Close the front and underside of a nozzle's mechanism, so that hands and debris stay out of it. The datum is the nozzle's axis and the front face of the plate that carries the mechanism.

Four pillars with M4 threads end 55 mm ahead of that plate: two 42 mm above the axis and 30 mm to each side, two 68 mm below it and 39 mm to each side. A 74 mm tube slides through the front along the axis. Inside, a moving fork reaches 43 mm to each side, 79 mm down and 49 mm forward.

A separate band of 1.5 mm stainless sheet covers top and sides. It is 96 mm wide outside, its top is 60 mm above the axis with 36 mm corners, and it is joined to your piece for good.

Spray, soot, heat and knocks. 60 a year.

Front and underside can be one sheet with a single bend, which leaves no seam at the lower edge where knocks land. I laser-cut it from 1.5 mm stainless 304, the same as the band, so that the two weld together and need no paint.

The front rests on the pillars, its inner side 55 mm ahead of the plate, 6 mm clear of the fork. It is 96 mm wide with 36 mm upper corners and matches the band's outline. The underside lies 82.5 mm below the axis, 3.5 mm under the fork, and runs back to the plate.

A 75 mm hole lets the tube through with 0.5 mm all round, too little for a finger. Four 4.5 mm holes take the M4 screws. The nearest of them leaves about 12 mm of sheet beside the large hole, so the front stays stiff there. The edges are tumbled smooth.

The part in build123d (millimetres):

```python
"""Cover face."""

from collections import namedtuple
from build123d import *

MOUNT_Z = 112
MOUNT_T = 18
COVER_END = 186.5
COVER_T = 1.5
COVER_HALF, COVER_TOP, COVER_BOTTOM, COVER_R = 48, 60, -84, 36
COVER_SCREWS = [(-30, 42), (30, 42), (-39, -68), (39, -68)]
DOWN = (0, 0, -1)
Holes = namedtuple("Holes", "d depth spots way pitch reamed run_out countersink", defaults=(DOWN, 0, False, 0, 0))


def tap_drill(holes):
    """Diameter and depth of the drill ahead of a tap."""
    return round(holes.d - holes.pitch + 0.001, 1), holes.depth + holes.run_out + 2 * holes.pitch


def level(points, z):
    return [(x, y, z) for x, y in points]


def drill(*sets):
    """Cuts these holes in the part that is being built."""
    tools = []
    for holes in sets:
        core, deep = tap_drill(holes) if holes.pitch else holes[:2]
        step = [(r, holes.depth + holes.run_out) for r in (holes.d / 2, core / 2) if holes.pitch]
        mouth = [(holes.countersink / 2, 0), (holes.d / 2, (holes.countersink - holes.d) / 2)] if holes.countersink else [(holes.d / 2, 0)]
        line = [(0, 0), *mouth, *step, (core / 2, deep), (0, deep + 0.3 * core)]
        tool = Solid.revolve(Face(Wire.make_polygon([(r, 0, z) for r, z in line])), 360, Axis.Z)
        tools += [Plane(spot, z_dir=holes.way).location * tool for spot in holes.spots]
    add(tools, mode=Mode.SUBTRACT)


def outline(points):
    """A face through (x, y) or (x, y, corner radius)."""
    if sum(a[0] * b[1] - b[0] * a[1] for a, b in zip(points, [*points[1:], points[0]])) < 0:
        points = points[::-1]
    face = Face(Wire.make_polygon([p[:2] for p in points]))
    for x, y, r in (p for p in points if len(p) == 3):
        face = face.fillet_2d(r, [face.vertices().sort_by_distance((x, y, 0))[0]])
    return face


def bent_strip(line, t, r):
    """The section of a bent sheet that lies to the left of a line, with inside radius r."""
    points = [Vector(p) for p in line]
    ways = [(b - a).normalized() for a, b in zip(points, points[1:])]
    near, far = [], []
    for p, a, b in zip(points, [ways[0], *ways], [*ways, ways[-1]]):
        q, turn = p + Vector(-(a + b).Y, (a + b).X) * (t / (1 + a.dot(b))), a.cross(b).Z
        radii = ([], []) if abs(turn) < 1e-9 else ([r + t], [r]) if turn > 0 else ([r], [r + t])
        near.append((p.X, p.Y, *radii[0]))
        far.append((q.X, q.Y, *radii[1]))
    return outline(near + far[::-1])


def rod(d, start, way, length, mode=Mode.ADD):
    add(Solid.make_cylinder(d / 2, length, Plane(start, z_dir=way)), mode=mode)


def cover_outline(bottom, corner):
    return outline([(-COVER_HALF, bottom, corner), (COVER_HALF, bottom, corner), (COVER_HALF, COVER_TOP, COVER_R), (-COVER_HALF, COVER_TOP, COVER_R)])


COVER_L = COVER_END - MOUNT_Z - MOUNT_T

with BuildPart() as face:
    extrude(Plane.YZ * bent_strip([(COVER_TOP, COVER_L), (COVER_BOTTOM, COVER_L), (COVER_BOTTOM, 0)], COVER_T, 2), COVER_HALF, both=True)
    extrude(cover_outline(COVER_BOTTOM - 12, 10), COVER_L, mode=Mode.INTERSECT)
    rod(75, (0, 0, COVER_L), DOWN, COVER_T, Mode.SUBTRACT)
    drill(Holes(4.5, COVER_T, level(COVER_SCREWS, COVER_L)))

result = face.part
```
